This piece holds a powder monitor's pipework down on a robot's deck. One per robot, so 120 a year.

Datum is the monitor's upright pan axis, x rearward, at the deck's surface. Below, a steel support under the 3 mm deck has six M8 threads, 8 deep, at x -54, 56 and 138, y ±62.

The stainless pipe stand is welded on top. It has a lengthwise gusset, 8 thick, on the centre line from x -60 to 60, and two crosswise saddles, 8 thick and 112 wide, starting at x 100 and 176.

The jet's recoil is 1,900 N, level and from any side, 396 above the deck. Powder residue and wash water lie on the deck.

Recoil from the side is the hard case: 1,900 × 0.396 = 752 N·m. Across rows 124 apart that lifts one row with 6,070 N, or 2,020 N a screw, which M8 holds easily.

The plate bends most beside the gusset, 58 mm from the screws. The front screws have the least plate to share the load, 75 mm each, so 8 mm thickness gives 2,020 × 58 / (75 × 8² / 6) = 146 MPa. At 5 mm it would be 375, past the yield of 304.

It is 304 because it is welded to a stainless stand and lies in residue. A flat laser-cut blank is enough, 270 × 156 with 10 mm corners. It runs from x -74 to 196 and so reaches past the gusset, both saddles and every screw.

The six holes are 9, which leaves play for the stand's welding distortion.

The model, in CadQuery:

```python
"""Monitor foot. Its underside is z = 0; the pan axis stands at x = -36, y = 0."""

import cadquery as cq

FOOT_T = 8
FOOT_SCREWS = [(x, s * 62) for x in (-90, 20, 102) for s in (-1, 1)]

result = (
    cq.Workplane("XY")
    .center(25, 0)
    .rect(270, 156)
    .extrude(FOOT_T)
    .edges("|Z")
    .fillet(10)
    .faces(">Z")
    .workplane(origin=(0, 0, FOOT_T))
    .pushPoints(FOOT_SCREWS)
    .hole(9)
)
```
